Please design the lid for the satellite receiver on top of a drone's mast. Five a year.

The receiver lies in a shallow round bowl, 55 mm in diameter. With the bowl's rim as zero height, the module is 25 mm square, centred, and its top is 3 mm above the rim. A locating ring on the bowl, 50.6 mm outside, rises 0.8 mm above the rim. The lid rests on the rim.

It must let satellite signals through, and not disturb the compass in the same module. It sees sun, wind and propeller wash, but no heavy rain. Nobody needs to open it in normal use. Keep it light, since it rides at the end of a thin 4 mm rod.

Metal or carbon over the aerial would block its signals, so the lid is plain PA12. Five a year fits powder printing, which also gives the curved shell without a mould.

It is a lens-shaped dish, 55 mm across to match the bowl and 6.5 mm high, with a 1.2 mm wall that thins to about 1 mm at the shoulder, still enough for powder printing. Inside, that leaves 5.3 mm at the middle, and still over 4 mm above the module's corners, 17.7 mm out, so the module's top at 3 mm stays clear by more than 1 mm. The top is flat over 12 mm and then curves down to meet the rim upright, which leaves no edge for the wash to catch.

At the rim the inside measures 52.6 mm, so the bowl's ring enters with 1 mm to spare all round. The ring only centres the lid roughly, and glue on the rim holds it. No screws means no steel near the compass.

The model, in CadQuery:

```python
"""Puck dome."""

import cadquery as cq

PUCK_D = 55
PUCK_DOME = 6.5
PUCK_WALL = 1.2


def puck_half(depth, flat, wall):
    """A lens-shaped dish with its rim on z = 0."""
    r = PUCK_D / 2 - wall
    h = depth - wall
    return (
        cq.Workplane("XZ")
        .lineTo(r, 0)
        .spline(
            [(r - 3, 0.55 * h), (flat, h)],
            tangents=[(0, 1), (-1, 0)],
            includeCurrent=True,
        )
        .lineTo(0, h)
        .close()
        .revolve(360, (0, 0), (0, 1))
    )


dome = puck_half(PUCK_DOME, 6, 0).cut(puck_half(PUCK_DOME, 6, PUCK_WALL))

result = dome
```
